This part closes the top or bottom of a brazed aluminium radiator core and carries fans. Take the crests of the outermost fin as datum plane. The fin is 59 mm wide and 164 long, and is brazed to the part. Headers stand 170.5 mm apart at the core's ends and are to be tied together. Above the datum 1.7 mm is free.

Two 80 mm fans can be screwed to either air face; the faces are 70 mm apart. On each face the part takes four M3 screws, 4.6 mm below the datum, at 4.5 and 76 mm on both sides of the core's middle. The fans weigh about 0.2 kg each, and the opposite plate shares them. The outermost tubes begin 6.7 mm below the datum and must not be touched by a long screw. Yearly need: 20,000.

Everything here can be bent from one sheet, and 20,000 a year pays for a progressive die. I use 1.2 mm aluminium 3003-H14, which brazes well and fits the 1.7 mm above the fin. It needs no cladding if fin and headers bring the filler.

The web is 62 mm wide and runs the full 170.5 mm. At both ends it turns down into feet, 5.5 mm high overall, that give the headers a face to braze to.

Three tabs on each side reach out to the air faces. The middle one is 20 mm wide and takes two screws 9 mm apart; the outer ones are 14 wide and take one each. A sheet of 1.2 mm is too thin for an M3 thread, so collars drawn inward double it to 2.4. The inside bend radius equals the sheet's thickness. A screw's flank passes 0.6 mm outside the tubes.

CAD program (CadQuery, mm):

```python
"""Side plate, drawn upside down: z = 0 is the web's outer face, the fin's crests (the datum) lie at z = 1.2, and the core is toward +z."""

import cadquery as cq

DEPTH = 70
CORE_L = 170.5
ROWS, ROW_PITCH, TUBE_T = 10, 7.25, 2
OUTER_FIN_H = 6.7
SIDE_T, SIDE_W, BEND_R = 1.2, 62, 1.2
SIDE_Z = ((ROWS - 1) * ROW_PITCH + TUBE_T) / 2 + OUTER_FIN_H + SIDE_T
FAN_HOLES, FAN_PITCH, FAN_THREAD = 71.5, 80.5, 3  # seat of a standard 80 mm fan, M3
FAN_XS = [fan * FAN_PITCH / 2 + hole * FAN_HOLES / 2 for fan in (-1, 1) for hole in (-1, 1)]
FAN_Z = SIDE_Z - FAN_HOLES / 2
TABS, TAB_H, TAB_R = [(-76, 14), (0, 20), (76, 14)], 9.5, 2  # middle and width
THREAD_COLLAR_H, THREAD_COLLAR_D, FOOT_H = 1.2, 4, 5.5  # a nut's height of thread; the feet at both ends are brazed to the headers
UP = (True, True, False)

# channel along the core, cut down to the tabs
plate = (
    cq.Workplane("XY")
    .box(CORE_L, DEPTH, TAB_H, centered=UP)
    .edges("|X and <Z")
    .fillet(BEND_R + SIDE_T)
    .cut(
        cq.Workplane("XY", origin=(0, 0, SIDE_T))
        .box(CORE_L, DEPTH - 2 * SIDE_T, TAB_H - SIDE_T, centered=UP)
        .edges("|X and <Z")
        .fillet(BEND_R)
    )
)
tabs = cq.Workplane("XY")
for x, width in TABS:
    tabs = tabs.union(
        cq.Workplane("XY", origin=(x, 0, 0))
        .box(width, 2 * DEPTH, 2 * TAB_H)
        .edges("|Y")
        .fillet(TAB_R)
    )
plate = plate.intersect(tabs)

# base strip with a foot bent up at each end
base = (
    cq.Workplane("XY")
    .box(CORE_L, SIDE_W, FOOT_H, centered=UP)
    .edges("|Y and <Z")
    .fillet(BEND_R + SIDE_T)
    .cut(
        cq.Workplane("XY", origin=(0, 0, SIDE_T))
        .box(CORE_L - 2 * SIDE_T, SIDE_W, FOOT_H - SIDE_T, centered=UP)
        .edges("|Y and <Z")
        .fillet(BEND_R)
    )
)
plate = plate.union(base)

# threaded collars on the inside of the tabs
for side in (-1, 1):
    seats = cq.Workplane("XZ", origin=(0, side * (DEPTH / 2 - SIDE_T), 0)).pushPoints(
        [(x, FAN_Z) for x in FAN_XS]
    )
    plate = plate.union(seats.circle(THREAD_COLLAR_D / 2).extrude(side * THREAD_COLLAR_H))
    plate = plate.cut(seats.circle(FAN_THREAD / 2).extrude(2 * SIDE_T, both=True, combine=False))

result = plate
```
